A lid is needed for the front length of a servo motor's air duct, which is an open-topped sheet trough. 2,000 a year. Coordinates in mm from the shaft axis; z rearward from the motor's mounting face.

- The trough spans z 110 to 223.5. Two rails along its top edges reach inward to x ±63.5, and their undersides, at y 87.5, are flat out to x ±76.5.
- The lid goes under the rails. M4 × 8 screws come from above through the rails at x ±70, z 118 and 209.
- The lid is screwed to the trough before the two slide over the motor. From then on nothing below can be reached with a tool.
- The motor's fins end at y 70.5; keep at least 8 free above them for air.
- The next lid begins at z 224.5.
- The lid must not drum in the air stream of the fan, which has seven blades and turns at 2,800 rpm. Indoor use, black.

With no access from below on the motor, a loose screw can be tightened again only if the threads belong to the lid. Four 5.4 mm holes take self-clinching M4 nuts, pressed in before coating, and 2 mm sheet gives them a firm hold. Their centres lie 6.4 mm from the wing's edge, where about 6.9 is usual for M4, so the edge must be backed up while they are pressed in, or it bulges toward the trough's bend.

A flat sheet between the rails would be the simplest lid, but it is also the one most likely to drum. Two joggles sink the middle by 5 mm, which makes the section 7 mm deep instead of 2 and so much stiffer along its length. Across, from rail to rail, they help little: there the lid still bends as a 2 mm sheet, with its lowest tone between about 240 Hz, if it can tilt at the screws, and 660 Hz, if the rails clamp it. The fan's blades pass at 7 × 2,800 / 60 = 327 Hz, so the joggles alone do not rule out drumming. A black self-adhesive damping pad, 100 × 100 × 2 mm, must be added on the middle's upper face after coating. Ten millimetres remain above the fins.

The wings end at x ±76.4, just before the bend in the trough begins, so they lie flat against the rails. The length equals the trough's, which leaves a 1 mm seam to the next lid.

Four parallel bends and a plain outline suit laser cutting and a press brake at this number. DC01 bends well, and powder coating gives the black finish.

The part in CadQuery (millimetres):

```python
"""Front plate."""

import math
import cadquery as cq

DUCT_H = 178
DUCT_T = 1.5
RAIL_SCREW = 70
DUCT_START = 110
DUCT_SEAM = 224
SEAM_GAP = 1
PLATE_T, PLATE_R, PLATE_DROP, PLATE_SLOPE, PLATE_WING, PLATE_EDGE = 2, 2, 5, 30, 62.5, 76.4
RAIL_SCREWS_Z = (118, 209, 233, 259, 320, 352, 385, 444)
CLINCH_HOLE = 5.4  # for self-clinching nuts M4


def tan(degrees):
    return math.tan(math.radians(degrees))


FRONT_DUCT_Z = (DUCT_START, DUCT_SEAM - SEAM_GAP / 2)
PLATE_Y = DUCT_H / 2 - DUCT_T


def plate_outline():
    """The upper face of a top plate: its wings lie under the rails."""
    side = [(PLATE_EDGE, PLATE_Y), (PLATE_WING, PLATE_Y), (PLATE_WING - PLATE_DROP / tan(PLATE_SLOPE), PLATE_Y - PLATE_DROP)]
    return [(-x, y) for x, y in side] + side[::-1]


def plate_section():
    """The section of a top plate with sharp bends."""
    upper = plate_outline()
    shift = PLATE_T * tan(PLATE_SLOPE / 2)
    lower = [(x if abs(x) == PLATE_EDGE else x + math.copysign(shift, x), y - PLATE_T) for x, y in upper]
    return upper + lower[::-1]


def rail_places(span):
    return [(side * RAIL_SCREW, z) for z in RAIL_SCREWS_Z if span[0] < z < span[1] for side in (-1, 1)]


def top_plate(span):
    plate = (
        cq.Workplane("XY", origin=(0, 0, span[0]))
        .polyline(plate_section())
        .close()
        .extrude(span[1] - span[0])
        # inside of the bends
        .edges("(|Z) exc (<X or >X or <Y or >Y)")
        .fillet(PLATE_R)
        # outside of the bends
        .edges("(|Z and (<Y or >Y)) exc (<X or >X)")
        .fillet(PLATE_R + PLATE_T)
    )
    holes = (
        cq.Workplane("XZ", origin=(0, PLATE_Y, 0))
        .pushPoints(rail_places(span))
        .circle(CLINCH_HOLE / 2)
        .extrude(2 * PLATE_T)
    )
    return plate.cut(holes)


result = top_plate(FRONT_DUCT_Z)
```
